We need the member that carries the outer support of a chain idler in a cargo robot's hull. It bridges the gap between an inner rail and the hull's side.

Measure x outward from the rail's inboard face and heights from the ground. The rail is 4 mm thick, with its top at 448.5 mm. The hull side's inner face is at x = 140. A 4 mm cheek plate hangs from your part at x = 103 to 107 and holds the idler. Rail and cheek will be notched to suit you.

With a worn chain at peak pull, the cheek brings 5.0 kN upward and 1.8 kN along the hull, acting at a height of 308 mm. The idler's rim can rise to 435 mm, and the hull's flange starts at 462.5 mm; stay between them. It is dry inside, with some chain oil. 400 a year.

The load bends the strut and also twists it, because the cheek pulls along the hull well below it. A closed tube suits both. Only 27.5 mm of height is free, so I lay a 30 x 20 tube flat, with its centre at 449 mm: 4 mm above the idler and 3.5 mm below the flange.

The upward load bends it by 5.0 kN x 105 x 35 / 140 = 130 N m. The sideways load acts 141 mm below its axis and twists it by 254 N m, of which the nearer hull side takes three quarters. With a 3 mm wall this comes to about 170 MPa combined, inside the 235 MPa yield of S235. A 1.5 mm wall would reach about 280 MPa and yield.

It is sawn square to 140 mm, from the rail's inboard face to the hull side, and welded at both ends and to the cheek. It needs no holes.

The part in CadQuery (millimetres):

```python
"""Idler strut. It ties the inner rail to the hull's side, and carries the cheek.

Here z points outward, x runs along the hull and y up. The origin is the tube's middle, 70 mm out from the rail's inboard face and 449 mm above the ground.
"""

import cadquery as cq

HULL_W = 700
HULL_T = 2
TUBE, TUBE_WALL, TUBE_CORNER = 20, 1.5, 2  # the strut's height; a 1.5 wall has an outer corner radius of 2, which grows with the wall
RAIL_X = 208
STRUT_L = HULL_W / 2 - HULL_T - RAIL_X
STRUT_W, STRUT_WALL = 30, 3  # tube 30 x 20 x 3, laid flat
width = STRUT_W
height = TUBE
wall = STRUT_WALL
length = STRUT_L

outer = (
    cq.Workplane("XY")
    .box(width, height, length)
    .edges("|Z")
    .fillet(wall * TUBE_CORNER / TUBE_WALL)
)
bore = (
    cq.Workplane("XY")
    .box(width - 2 * wall, height - 2 * wall, length)
    .edges("|Z")
    .fillet(wall * TUBE_CORNER / TUBE_WALL - wall)
)

result = outer.cut(bore)
```
